Needed: the inner structure at the end of a drone's tail boom, 60 a year. It joins two fins and a lifting rotor to a thin plastic boom. Datum: the boom's axis at the rotor's station.

- Boom outside, as half width / height / depth: 39/33/33 at 122 mm ahead, 31/27/27 at 22 ahead, 22/21/21 at 53 behind. Its skin is 1 mm, split level with the axis, and ends 38 behind.
- Existing seam strips end 120 ahead; back the seam from there, and close the boom's end within 20 mm.
- Fins rise 35 degrees to each side on 5 mm rods, 111 and 32 ahead, which start 7 mm from the axis with a cone 2.5 mm long.
- Each fin has an M3 x 12 screw along it at the front rod, 12.5 below its plane, with its head seat 42 out.
- Fin load: 20 N, 133 mm outside the boom.
- Rotor mount: plane 31 below the axis, two M3 at 30 ahead and behind. Thrust 40 N upward.
- Servo and motor leads pass through.

Four rod sockets at 35 degrees, two motor posts and a tail cap have to stay in line with each other, so they are one piece of sintered PA12.

Two 2 mm bulkheads stand at the rods' stations and carry sockets of 9.5 mm outside and 5.1 mm bore. Sintering can leave a bore 0.2 mm tight, so the sockets are reamed to size. The rear socket has about 19 mm of straight bore. Behind its cone the rod bears on about 17 mm of that, whose middle lies 13 mm inside the boom's skin. A fin's moment there is 20 x 0.146 = 2.9 N m, half of it on each rod, so the couple is 1.46 N m over 11.3 mm, or 129 N. That bears on the nylon with a peak of about 6 MPa. Funnels that open to 6.9 mm lead the rods in.

A 1.6 mm keel ties the bulkheads to the tail cap. Two 10 mm posts reach down to the mount plane, bored for M3 inserts. Thrust pushes the mount against them, so it doesn't pull on the inserts.

Rails reach 9 mm above and below the seam and lap both skins. Round holes in the bulkheads pass the leads. The cap is hollow.

CAD program (build123d, mm):

```python
"""Tail block.

x runs across the boom, y aft from the aircraft's nose, z up from the boom's axis. The brief's datum, the rotor's station, is at y = 1292.
"""

import math
from functools import cache
from build123d import *

POD = [  # station, half width, height, depth
    (0, 9, 12, 11), (6, 25, 22, 22), (15, 44, 32, 34), (30, 62, 43, 50), (50, 76, 52, 64), (75, 87, 60, 77),
    (110, 95, 67, 88), (150, 99, 72, 95), (200, 101, 75, 99), (280, 101, 78, 101), (360, 99, 81, 102),
    (450, 94, 82, 102), (550, 84, 78, 101), (620, 76, 72, 98), (700, 68, 63, 84), (800, 60, 54, 62),
    (900, 54, 47, 49), (1000, 48, 42, 41), (1170, 39, 33, 33), (1270, 31, 27, 27), (1345, 22, 21, 21)]
FULLNESS = {1: 2.3, -1: 3.0}  # of the back and of the belly
DRAFT = 3
WALL = 1.0
BOND = 0.12
LINER = WALL + BOND
SEAM_LAP = 9
SHELL_BACK = 1330
TAIL_TIP = 1346
REAR_Y = 1292
REAR_MOUNT_Z = -31
REAR_POSTS = 30
DIHEDRAL = 35
FIN_RODS = (1181, 1260)
FIN_ROD_D = 5
FIN_ROD_SPAN = (7, 110)
FIN_EAR_Z = -12.5
FIN_FUNNEL = 7.5
UP = (0, 0, 1)
AFT = (0, 1, 0)


def polar(radius, degrees):
    return radius * math.cos(math.radians(degrees)), radius * math.sin(math.radians(degrees))


def steps(first, last, count):
    return [first + (last - first) * k / count for k in range(count + 1)]


def solve(rising, low, high):
    """Where a rising function passes zero."""
    for _ in range(30):
        middle = (low + high) / 2
        low, high = (low, middle) if rising(middle) > 0 else (middle, high)
    return low


def row_at(rows, at):
    """The sizes at one place, on smooth curves through the rows that never overshoot them."""
    k = max(0, min(len(rows) - 2, sum(row[0] <= at for row in rows) - 1))
    step = rows[k + 1][0] - rows[k][0]
    t = (at - rows[k][0]) / step

    def slope(i, c):
        p, q = ((rows[j + 1][c] - rows[j][c]) / (rows[j + 1][0] - rows[j][0]) for j in (max(i - 1, 0), min(i, len(rows) - 2)))
        return 2 * p * q / (p + q) * step if p * q > 0 else 0

    return [(1 - t) ** 2 * ((1 + 2 * t) * rows[k][c] + t * slope(k, c)) + t * t * ((3 - 2 * t) * rows[k + 1][c] + (t - 1) * slope(k + 1, c))
            for c in range(1, len(rows[0]))]


def outline(*runs):
    """A closed wire: a spline through each run of points, and a straight line over each gap between runs."""
    runs, edges = [[Vector(p) for p in run] for run in runs], []
    for run, following in zip(runs, runs[1:] + runs[:1]):
        if len(run) > 1:
            edges.append(Edge.make_spline(run, parameters=list(range(len(run)))))
        if (run[-1] - following[0]).length > 1e-6:
            edges.append(Edge.make_line(run[-1], following[0]))
    return Wire(edges)


def block(x0, x1, y0, y1, z0, z1):
    return Solid.make_box(x1 - x0, y1 - y0, z1 - z0, Plane((x0, y0, z0)))


def rod(diameter, start, way, length):
    return Solid.make_cylinder(diameter / 2, length, Plane(start, z_dir=way))


def funnel(mouth, bore, start, way, length):
    return Solid.make_cone(mouth / 2, bore / 2, length, Plane(start, z_dir=way))


def pod_point(y, side, angle, inset=0):
    """A point of the back (side 1) or belly (-1), so many degrees round from the seam at +x, inset under the skin."""
    def skin(y, angle):
        half, high, deep = row_at(POD, y)
        c, s = polar(1, min(max(angle, 0), 180))
        r = (abs(c) ** FULLNESS[side] + abs(s) ** FULLNESS[side]) ** (-1 / FULLNESS[side])
        z = (high if side > 0 else deep) * r * s
        return Vector((half - z * math.tan(math.radians(DRAFT))) * r * c, y, side * z)

    along = skin(y, angle + 0.5) - skin(y, angle - 0.5)
    normal = Vector(along.Z, 0, -along.X).normalized() * side
    flare = (skin(y + 0.5, angle) - skin(y - 0.5, angle)).dot(normal)
    point = skin(y, angle) - normal * inset * math.hypot(1, flare)
    return point if 0 < angle < 180 else Vector(point.X, y, 0)


def pod_curve(y, side, inset, rim=0):
    points = [pod_point(y, side, angle, inset) for angle in steps(0, 180, 20)]
    return [p if p.Z else p + Vector(0, 0, side * rim) for p in points]


def pod_ring(y, inset):
    return outline(pod_curve(y, 1, inset), pod_curve(y, -1, inset)[::-1])


def stations(front, back):
    """Places for sections, closer together toward the nose."""
    first, last = math.sqrt(front + 14), math.sqrt(back + 14)
    return [root * root - 14 for root in steps(first, last, max(6, round(2.2 * (last - first))))]


@cache
def pod(inset, front, back):
    return Solid.make_loft([pod_ring(y, inset) for y in stations(front, back)])


FIN_FRAME = Rot(0, -DIHEDRAL, 0)


def fin_point(side, span, y, z=0):
    point = (FIN_FRAME * Pos(span, y, z)).position
    return Vector(side * point.X, y, point.Z)


def fin_root(y, z=0):
    """The span at which a line along the fin leaves the back."""
    def seen(angle):
        return pod_point(y, 1, angle).rotate(Axis.Y, DIHEDRAL)

    return seen(solve(lambda angle: seen(angle).Z - z, 1, 89)).X


FIN_INSERT_SPAN = round(fin_root(FIN_RODS[0], FIN_EAR_Z) - 2.2, 1)


@cache
def make_tail_block():
    """Two bulkheads with the fins' sockets, on a keel that carries the rear motor and the tail cap, and two rails that lap the seam."""
    front, face, posts = FIN_RODS[0] - 8, SHELL_BACK + 0.15, (REAR_Y - REAR_POSTS, REAR_Y + REAR_POSTS)

    def cap(*rings):
        return Solid.make_loft([outline(*([(p.X * size, y, p.Z * size) for p in pod_curve(face, side, 0)][::side] for side in (1, -1))) for y, size in rings])

    with BuildPart() as tail:
        add(block(-50, 50, front + 0.5, SHELL_BACK, -SEAM_LAP, SEAM_LAP) - pod(LINER + WALL, front - 2, SHELL_BACK + 3))
        add([block(-50, 50, y - 1, y + 1, -50, 50) for y in FIN_RODS])
        add([block(-0.8, 0.8, front + 8, SHELL_BACK, -50, -13), block(-50, 50, SHELL_BACK - 5, SHELL_BACK + 2, -50, 50)])
        for side in (1, -1):
            add([rod(FIN_FUNNEL + 2, fin_point(side, 3, y), fin_point(side, 1, 0), 50) for y in FIN_RODS])
            add(rod(9, fin_point(side, FIN_INSERT_SPAN - 8, FIN_RODS[0], FIN_EAR_Z), fin_point(side, 1, 0), 20))
        add(pod(LINER, front, SHELL_BACK + 1), mode=Mode.INTERSECT)
        add(cap((face, 1), (face + 7, 0.88), (face + 13, 0.65), (TAIL_TIP, 0.4)))
        add(cap((face - 6, 0.86), (face + 4, 0.84), (face + 13, 0.5)), mode=Mode.SUBTRACT)
        add([rod(10, (0, y, REAR_MOUNT_Z), UP, 20) for y in posts])
        add([rod(4, (0, y, REAR_MOUNT_Z), UP, 9) for y in posts], mode=Mode.SUBTRACT)
        add([rod(14, (0, y - 6, z), AFT, 12) for y, z in ((FIN_RODS[0], 20), (FIN_RODS[1], 17))], mode=Mode.SUBTRACT)
        add([rod(11, (x, FIN_RODS[0] - 6, -22), AFT, 12) for x in (-8, 8)], mode=Mode.SUBTRACT)
        for side in (1, -1):
            add([rod(FIN_ROD_D + 0.1, fin_point(side, FIN_ROD_SPAN[0] - 1, y), fin_point(side, 1, 0), 50) for y in FIN_RODS], mode=Mode.SUBTRACT)
            add([funnel(FIN_FUNNEL, FIN_ROD_D, fin_point(side, fin_root(y), y), fin_point(side, -1, 0), 5) for y in FIN_RODS], mode=Mode.SUBTRACT)
            add(rod(4, fin_point(side, FIN_INSERT_SPAN - 6, FIN_RODS[0], FIN_EAR_Z), fin_point(side, 1, 0), 20), mode=Mode.SUBTRACT)
    return tail.part


result = make_tail_block()
```
